A sliding food tray has a hinged bottom flap. This fixed part keeps the flap shut on the way, lets it fall open over a chute, and lifts it shut on the return.

Datum: the left top edge of a pedestal, 56 mm wide, which carries the part. The pedestal is folded from 1.21 mm sheet and stands 51 mm high on the deck; the part is welded to it.
- The flap's underside runs 4 mm above the pedestal's top and must be held from the pedestal's right edge to 163 mm left of the datum. There it must drop.
- When open, the flap's heel hangs up to 9 mm below that running height.
- The part must lie within 17 mm of the pedestal's front face; a rod on the flap begins there.
- Deck fittings begin 47 mm below the running height; they lie more than 125 mm left of the datum.
- The flap's seal is squeezed by only 0.7 mm, so sag matters.
- A hand may press on the free end with 100 N.
- Wet food, detergent. 400 a year.

The flap needs a straight track that ends in a ramp, and most of it lies beside the pedestal. A flat bar on edge does both.

It is 24 mm deep and 6.35 mm thick, and overhangs the pedestal by 178 mm. A foot carries the first 60 mm of that, so 118 mm hang free. A hand's 100 N at the end gives 11.8 N m / 610 mm³ = 19 MPa, and bends it by 0.04 mm, little beside the seal's 0.7 mm. Pushed sideways it sees 11.8 N m / 161 mm³ = 73 MPa, still below yield.

Over the pedestal only 4 mm of height remain, so the bar is notched to sit on its top and against its side. Without a foot, this root would fail the sideways push: the 4 mm neck has only 27 mm³, in which 17.8 N m would give 660 MPa, three times the yield of 304, and the pedestal's thin side can't relieve it enough. So over the first 60 mm left of the pedestal the bar reaches down to the deck, 55 mm below the track, and is welded there on both sides. The deck's fittings begin 65 mm further left. At the free end the track turns down steeply for 30 mm, further than the open heel hangs. The returning heel meets this flank and climbs over a corner rounded to 3 mm.

Laser-cut 304 plate gives the whole shape in one cut.

The model, in CadQuery:

```python
"""Cam bar.

The origin is on the deck, under the middle of the pedestal's front edge; x runs to the right, y backward, z up.
The brief's datum, the pedestal's left top edge, lies at x = -28, z = 51.1.
"""

import cadquery as cq


class Span:
    """From one coordinate to another."""

    def __init__(self, lo, hi):
        self.lo, self.hi = lo, hi

    mid = property(lambda self: (self.lo + self.hi) / 2)
    size = property(lambda self: self.hi - self.lo)


def onward(start, size):
    return Span(*sorted((start, start + size)))


SHEET = 1.9
HEAVY = 6.35
FRAME_Z = Span(111, 1293)
DECK_Z = onward(FRAME_Z.hi, SHEET)
DECK = DECK_Z.hi
TRAY_Y = Span(258, 434)
CAM_TOP = 1350
CAM_CORNER = 407
CAM_FOOT = 60  # length of the foot beside the pedestal, welded to the deck on both sides
CAM_Y = onward(266, HEAVY)
PEDESTAL_X, PEDESTAL_Y, PEDESTAL_TOP = Span(570, 626), Span(TRAY_Y.lo, 520), 1346

x0, x1, under = PEDESTAL_X.lo, PEDESTAL_X.hi, CAM_TOP - 24
result = (
    cq.Workplane("XZ", origin=(-PEDESTAL_X.mid, CAM_Y.lo - PEDESTAL_Y.lo, -DECK))
    .polyline([
        (CAM_CORNER - 15, under - 6),
        (CAM_CORNER, CAM_TOP),
        (x1, CAM_TOP),
        (x1, PEDESTAL_TOP),
        (x0, PEDESTAL_TOP),
        (x0, DECK),
        (x0 - CAM_FOOT, DECK),
        (x0 - CAM_FOOT, under),
        (CAM_CORNER + 3, under),
        (CAM_CORNER - 3, under - 12),
    ])
    .close()
    .extrude(-CAM_Y.size)
    .faces(">Z")
    .edges("<X")
    .fillet(3)
)
```
